- Fixed friction track for a centrifugal governor, hung under the top plate of a small movement.
- Datum: the plate's underside. The plate is brass, 1.5 thick, with a reamed 5 mm hole to hold the drum.
- Rotor: 17 across, its top 1.5 below the datum and its underside 7.5 below.
- Two steel shoes, 3.9 across with domed ends, slide out of the rotor at mid-height. At rest their ends stand 8.7 from the axis, and they should move 0.3 before they touch.
- The rotor's arbor has a 1.95 pivot at its top, with a shoulder 1.3 below the datum. It needs a bearing and 0.3 of end shake.
- Neighbours: a 5 mm stem 14.4 away and a thin arbor 15 away.
- 1,200 to 1,680 rpm, dry track, about 0.1 W. 200 a year.

A shoe has only 0.3 mm to travel, so a track that is off centre would make one shoe rub before the other. I therefore put the pivot's bearing in the drum itself. Track, 2 mm pivot hole and locating spigot are turned in one chucking and share one axis, whatever the solder does.

The bore is 18 and the outside 20, which leaves 1.9 mm to the stem. The floor is 1 mm thick. That gives the arbor's shoulder its 0.3 of shake and keeps the rotor's top 0.5 clear. A 4.95 spigot fills the plate's thickness, so the pivot hole is 2.5 long in all.

The wall hangs 7 mm down, past the shoes at both edges, but stops above the rotor's underside. Brass C360 turns to a smooth track, takes solder, and makes a fair partner for steel shoes without oil.

The model, in CadQuery:

```python
"""Governor drum."""

import cadquery as cq

PLAY = 0.05  # off the spigot, in the plate's reamed hole
LEAD_IN = 0.3
SHEET = 1.5
PIVOT_D = 2
DRUM_D, DRUM_BORE, DRUM_H, DRUM_FLOOR, DRUM_SPIGOT = 20, 18, 7, 1, 5

drum = (
    cq.Workplane("XY")
    .circle(DRUM_D / 2)
    .extrude(-DRUM_H)
    .edges("%CIRCLE")
    .chamfer(LEAD_IN)
    .faces(">Z")
    .workplane()
    .circle((DRUM_SPIGOT - PLAY) / 2)
    .extrude(SHEET)
    .faces(">Z")
    .edges()
    .chamfer(LEAD_IN)
    .faces(">Z")
    .workplane()
    .hole(PIVOT_D)
    .faces("<Z")
    .workplane()
    .circle(DRUM_BORE / 2)
    .cutBlind(-(DRUM_H - DRUM_FLOOR))
)

result = drum
```
